We need the right-hand propeller of a twin-thruster boat: it drives ahead when turning clockwise as seen from astern.

Datum: the aft face of the motor's bell, z forward along the shaft.

- Bell: 37 mm diameter, from z = 0 to 26. It has two M3 threads in its aft face, 11 mm either side of the axis.
- A circlip 11 mm across and the shaft's end stand out 2.5 mm aft of that face.
- Ahead, a fixed pod 42 mm in diameter begins at z = 28. Astern, a fixed 42 mm tail cone begins at z = -7.
- The duct's bore is 78 mm.

The motor gives 0.5 N m, 0.75 at peak, at 3,800 rpm. Thrust is about 45 N, with the boat at 3 m/s. It also runs astern at half thrust. Expect weed and grit in fresh and brackish water. One per boat makes 100 a year.

The motor's bell sits where a hub would be, so the hub becomes a cup that slips over it. Its bore is 37.3 mm and its outside 42 mm, flush with pod and tail. The cup ends 1.5 mm short of the pod. A 3 mm plate closes it aft, with two screw holes and a 13 mm hole that clears circlip and shaft.

Pitch follows from speed: 70 mm at 3,800 rpm advances 4.4 m/s, which leaves a third for slip at 3 m/s. Thrust at that speed is 21 N at most, as the 15 kg/s of water that pass the duct gain only 1.4 m/s. So the propeller as drawn misses the brief's 45 N. The full 45 N there is beyond this motor: it would put 190 W into the water, and the shaft has 200 W before any loss. Both must change. If 60% of the shaft's power reaches the water, the motor must give about 320 W, which is 0.8 N m at 3,800 rpm. The water must leave at 5.4 m/s, so the pitch must grow to about 100 mm, which advances 6.3 m/s. The diameter is 76 mm, 1 mm from the duct all round.

Three blades with round edges work in both directions. They widen to 34 mm at 31 mm radius and thin from about 2.8 mm at the hub to about 1.5 mm at the tip. At the root, 15 N per blade with a 9 mm lever on 36 mm³ gives about 4 MPa, little for PA12.

Powder printing forms the twisted blades without a mould. I print it standing on its axis so that the blades balance.

CAD program (build123d, mm):

```python
"""Starboard propeller. z points forward along the shaft from the pod's aft face, so the bell's aft face, the brief's datum, is at z = -28."""

import math
from build123d import *

HANG = (Align.CENTER, Align.CENTER, Align.MAX)
SIDES = (-1, 1)  # starboard, port
CLEAR = {3: 3.4, 4: 4.5, 5: 5.5, 8: 9}  # clearance holes
POD_D = 42
CIRCLIP_ROOM = 13
BELL_D, BELL_END, BELL_SCREW_R = 37, -28, 11
PROP_D, PROP_PITCH, PROP_PLATE, BLADES, BLADE_Z = 76, 70, 3, 3, -16
BLADE_ROWS = ((15, 24, 3.2), (23, 30, 2.6), (31, 34, 2), (39, 26, 1.4))  # radius, chord, thickness


def turned(profile):
    """A sketch in the XZ plane from (radius, z) corners, to be revolved about z."""
    with BuildSketch(Plane.XZ) as half:
        Polygon(*profile, align=None)
    return half.sketch


hand = 1

with BuildPart() as blade:
    for radius, chord, thickness in BLADE_ROWS:
        with BuildSketch(Plane.YZ.offset(radius)):
            with Locations((0, BLADE_Z)):
                SlotOverall(chord, thickness, rotation=hand * math.degrees(math.atan(PROP_PITCH / (2 * math.pi * radius))))
    loft()
    Cylinder(PROP_D / 2, 4 * BELL_D, mode=Mode.INTERSECT)
with BuildPart() as screw:
    with Locations((0, 0, -1.5)):
        Cylinder(POD_D / 2, PROP_PLATE - BELL_END - 1.5, align=HANG)
    with PolarLocations(0, BLADES):
        add(blade.part)
    revolve(turned([(0, BELL_END), (BELL_D / 2 + 0.15, BELL_END), (BELL_D / 2 + 0.15, -2), (BELL_D / 2 + 0.65, -1.5), (0, -1.5)]), mode=Mode.SUBTRACT)
    with Locations(*((s * BELL_SCREW_R, 0) for s in SIDES)):
        Hole(CLEAR[3] / 2)
    Hole(CIRCLIP_ROOM / 2)

result = screw.part
```
